A hanging tank for hot acid needs its housing closed from below, after the wiring is done, by a piece that can be taken off again for a rebuild. It fits a round wall with a 337 mm bore whose lower edge is 3 mm above the tank's underside; the wall has eight 3.3 mm holes for 3.2 mm blind rivets, equally spaced, 12 mm above the underside. A fibre board 320 mm across with a square edge lies on the piece and presses on it with about 300 N. The insulation must be able to breathe, and liquid that gets into the housing should show at the centre. Acid fumes reach it. The yearly need is 100.

A shallow pan with an upturned skirt gives the rivets something to hold and stiffens the edge. Eight rivets share 300 N, so each carries under 40 N.

At 100 a year I have it spun from 1.5 mm 304 stainless over a simple mandrel, and passivated against the fumes. The skirt is 336.2 mm across, 0.4 mm clear of the wall all round, and 20 mm high. That puts 17 mm inside the wall, with the rivets near the middle of the overlap.

Spinning wants a generous corner. The radius is 6 mm outside and 4.5 mm inside, three times the sheet. The floor is still flat to 162 mm radius, so the board's square edge at 160 mm lies down fully.

A 3.2 mm hole at the centre is the pilot for spinning, and afterwards the vent and leak sign. The rivet holes are drilled through those of the wall, so the two always line up.

CAD program (OpenSCAD, mm):

```openscad
// Base pan.

$fn = 96;

CAN_R = 170;
SHEET = 1.5;
CAN_IN = CAN_R - SHEET;
PAN_R = CAN_IN - 0.4;
PAN_H = 20;
PAN_CORNER = 6;
VENT_D = 3.2;
OUTLET_AT = 28;
RIVETS = 8;
RIVET_Z = 12;
RIVET_HOLE = 3.3;
RIVET_ANGLES = [for (i = [0 : RIVETS - 1]) OUTLET_AT + (i + 0.5) * 360 / RIVETS];
eps = 0.1;

// Half section of a disc with a rounded bottom edge
module half_section(r, h, corner) {
    hull() {
        square([r - corner, h]);
        translate([0, corner]) square([r, h - corner]);
        translate([r - corner, corner]) circle(corner, $fn = 48);
    }
}

module pan_shell() {
    rotate_extrude($fn = 240)
        difference() {
            half_section(PAN_R, PAN_H, PAN_CORNER);
            translate([0, SHEET])
                half_section(PAN_R - SHEET, PAN_H, PAN_CORNER - SHEET);
        }
}

difference() {
    pan_shell();

    translate([0, 0, -eps])
        cylinder(d = VENT_D, h = SHEET + 2 * eps);

    for (angle = RIVET_ANGLES)
        rotate([0, 0, angle])
            translate([CAN_R, 0, RIVET_Z])
                rotate([0, -90, 0])
                    cylinder(d = RIVET_HOLE, h = 3 * SHEET);
}
```
